- Sits beside a toothed disc on the roller of a fruit crusher, keeps the discs apart and forms the surface that fruit is squeezed against.
- Shaft: hexagon, 14 mm across flats, which must turn it.
- Discs: 3 mm thick at 16 mm pitch, flat; every spacer has one covering at least one of its end faces.
- Teeth of the opposite roller come within 17.7 mm of this shaft's axis, and the tips of a fixed comb within 17.8 mm. Keep at least 1 mm from both.
- The whole stack is clamped with about 1 kN; its length must not creep or vary.
- Touches fruit; acid, wet, brushed clean.
- 12 per machine: 120,000 a year.

The pitch leaves 16 - 3 = 13 mm, which is the length. The opposite teeth set the diameter: 32 mm over the ribs clears them by 1.7 mm and the comb's tips by 1.8 mm.

Twelve round ribs, only 1 mm high, give the fruit some grip without opening much space under the comb. Their roots are rounded for the brush.

Acetal is stable in water and moulds well, but a solid ring this thick would sink. Six pockets, cored from one end, bring the walls inside and outside them to about 2.5 mm and leave a floor of the same thickness; the webs between them stay 3.7 mm thick. The neighbouring disc shuts them against pulp. The bore is a 14.2 mm hexagon, and all long faces have half a degree of draft. The gate goes on a rib, so that no mark on an end face adds to the stack.

The part in CadQuery (millimetres):

```python
"""Spacer. It squeezes the fruit against the teeth of the other roller; its ribs are low, so that the comb clears them."""

from math import cos, hypot, radians
import cadquery as cq

DRAFT = 1
FILLET = 1
RUNNING_PLAY = 0.2
HEX = 14
HEX_BORE = HEX + RUNNING_PLAY
DISC_PITCH = 16
DISC_T = 3
SPACER_D = 32
SPACER_ROOT_D = 30
SPACER_RIBS = 12
SPACER_RIB = 3
SPACER_CORE_L, SPACER_CORE_W, SPACER_CORE_PCD, SPACER_FLOOR = 8, 3, 22, 2.5
SPACER_L = DISC_PITCH - DISC_T


def on_circle(d):
    """Picks the vertices of a sketch that lie on this diameter."""
    return lambda v: abs(hypot(v.Center().x, v.Center().y) - d / 2) < 0.001


def hex_hole():
    """Keys the spacer to the shaft's hexagon."""
    return (
        cq.Sketch()
        .regularPolygon(HEX_BORE / 2 / cos(radians(30)), 6, angle=30)
        .vertices()
        .fillet(FILLET / 2)
        .reset()
    )


length = SPACER_L

section = (
    cq.Sketch()
    .circle(SPACER_ROOT_D / 2)
    .parray((SPACER_D - SPACER_RIB) / 2, 0, 360, SPACER_RIBS)
    .circle(SPACER_RIB / 2)
    .reset()
    .clean()
    .vertices()
    .filter(on_circle(SPACER_ROOT_D))
    .fillet(FILLET)
    .reset()
)
spacer = (
    cq.Workplane("XY", origin=(0, 0, -length / 2))
    .placeSketch(section)
    .extrude(length, taper=DRAFT / 2)
)

bore = (
    cq.Workplane(cq.Plane(origin=(0, 0, length / 2), xDir=(1, 0, 0), normal=(0, 0, -1)))
    .placeSketch(hex_hole())
    .extrude(length, taper=-DRAFT / 2)
)

pockets = (
    cq.Workplane("XY", origin=(0, 0, -length / 2))
    .polarArray(SPACER_CORE_PCD / 2, 30, 360, 6)
    .slot2D(SPACER_CORE_L, SPACER_CORE_W, 90)
    .extrude(length - SPACER_FLOOR, taper=DRAFT / 2)
)

result = spacer.cut(bore).cut(pockets)
```
